This part ties four slides, a drive belt and one end of a gantry's bridge together. Heights are from the rail's base, positions from the carriage's middle. The slides' tops are at 37 mm, with M5 threads at ±33 mm along and ±30 mm across. The bridge sits on a face at 45 mm, which must offer four M6 threads on 87 x 60 mm; the bridge uses the rear two. The belt is 16 mm wide with 5 mm pitch, and its back runs at 34 mm. Its two ends lie in toothed clamps below, each with two M3 threads 10.5 mm from the middle and 11 mm either side of the centre line. The belt must be tensioned to 200 N with the bridge in place, and pulls with up to 114 N in use. The carriage bears up to 60 N of weight. Fifty are needed a year, for indoor use.

The two given heights leave 8 mm of thickness, which gives the M6 threads 1.3 diameters. I mill it from 6061, 100 x 74 mm: top and holes first, then the underside.

A 16 mm wide rib reaches 3 mm down to the belt's back, so each clamp presses the belt against solid metal. One clamp is screwed fast. The other hangs on shoulder screws in slots with 5 mm of travel. That is one belt pitch, so any slack larger than this is taken up by moving the belt on a tooth.

Two M4 set screws in the plate's end push the moving clamp through pins in long bores. They stay within reach when the bridge covers the top. The slide screws have 5.5 mm holes, so each slide can settle on its track before it is tightened, and their heads sink below the bridge's seat.

The model, in FreeCAD:

```python
"""X carriage plate."""

import FreeCAD as App
import Part
from FreeCAD import Vector

TAP_DRILL = {3: 2.5, 4: 3.3, 5: 4.2, 6: 5, 8: 6.8}
CLEAR = {3: 3.4, 4: 4.5, 5: 5.5, 6: 6.6, 8: 9}
SPOTFACE = {3: 6.2, 4: 7.6, 5: 9.2, 6: 11, 8: 14}
TRACK = {"X": 20, "Y": 37}  # half the distance of the tracks
HOUSING_H = 44
AXLE_Z = HOUSING_H / 2
BELT_PITCH = 5
BELT_W = 16
PULLEY_R = 10.53
BELT_BACK = 1.5
BELT_TOP = AXLE_Z + PULLEY_R + BELT_BACK
CARRIAGE_L, CARRIAGE_Z, CARRIAGE_TOP = 100, 37, 45
SLIDE_X = 33
SLIDE_OUT = 17
SLIDE_SCREW = 10
SLIDE_SEAT = 5.2
MOUNT_HOLE_X = 43.5  # four M6 on 87 x 60
CLAMP_SCREW_X, CLAMP_SCREW_Y, CLAMP_SEAT = 10.5, 11, 3.1
SHOULDER_SCREW_D = 4
TAKE_UP = BELT_PITCH
TENSION_Z = 39.8
TENSION_THREAD = 13
Z_PLATE_LOW = -17
WEST = Vector(-1, 0, 0)
DOWN = Vector(0, 0, -1)
SIDES = (-1, 1)


def corners(across, along):
    return [(i * across / 2, j * along / 2) for i in SIDES for j in SIDES]


def block(x0, x1, y0, y1, z0, z1):
    return Part.makeBox(x1 - x0, y1 - y0, z1 - z0, Vector(x0, y0, z0))


def hole(at, way, d, depth):
    return Part.makeCylinder(d / 2, depth, Vector(*at), way)


def counterbored(at, way, d, depth, seat):
    return [hole(at, way, CLEAR[d], depth), hole(at, way, SPOTFACE[d], seat)]


def slot(x, y, z, length, width, depth):
    x0, x1, r = x - length / 2, x + length / 2, width / 2
    a, b = Vector(x0, y - r, z), Vector(x1, y - r, z)
    c, d = Vector(x1, y + r, z), Vector(x0, y + r, z)
    wire = Part.Wire([
        Part.LineSegment(a, b).toShape(),
        Part.Arc(b, Vector(x1 + r, y, z), c).toShape(),
        Part.LineSegment(c, d).toShape(),
        Part.Arc(d, Vector(x0 - r, y, z), a).toShape(),
    ])
    return Part.Face(wire).extrude(DOWN * depth)


axis = "X"

half, row = TRACK[axis] + SLIDE_OUT, TRACK[axis] + SLIDE_SCREW
thick = CARRIAGE_TOP - CARRIAGE_Z

plate = block(-CARRIAGE_L / 2, CARRIAGE_L / 2, -half, half, CARRIAGE_Z, CARRIAGE_TOP)
plate = plate.makeFillet(1, [e for e in plate.Edges if e.BoundBox.ZLength > thick / 2])
rib = block(-CARRIAGE_L / 2, CARRIAGE_L / 2, -BELT_W / 2, BELT_W / 2, BELT_TOP, CARRIAGE_Z)  # the belt's ends are clamped against this rib
plate = plate.fuse(rib).removeSplitter()

cuts = []
for x, y in corners(2 * SLIDE_X, 2 * row):
    cuts += counterbored((x, y, CARRIAGE_TOP), DOWN, 5, thick, SLIDE_SEAT)  # the play lets each slide settle on its track
for y in (row, -row if axis == "X" else Z_PLATE_LOW):
    for side in SIDES:
        cuts.append(hole((side * MOUNT_HOLE_X, y, CARRIAGE_TOP), DOWN, 6, thick))
for side in SIDES:  # one clamp is screwed fast; two set screws in the plate's end push the other along its slots, each by a pin
    y = side * CLAMP_SCREW_Y
    cuts += counterbored((-CLAMP_SCREW_X, y, CARRIAGE_TOP), DOWN, 3, thick, CLAMP_SEAT)
    for width, depth in ((SHOULDER_SCREW_D + 0.2, thick), (7.4, CLAMP_SEAT)):
        cuts.append(slot(CLAMP_SCREW_X, y, CARRIAGE_TOP, TAKE_UP, width, depth))
    cuts.append(hole((CARRIAGE_L / 2, y, TENSION_Z), WEST, 4, TENSION_THREAD))
    cuts.append(hole((CARRIAGE_L / 2, y, TENSION_Z), WEST, TAP_DRILL[4], CARRIAGE_L / 2 - CLAMP_SCREW_X))

for tool in cuts:
    plate = plate.cut(tool)

result = plate.removeSplitter()
Part.show(result)
```
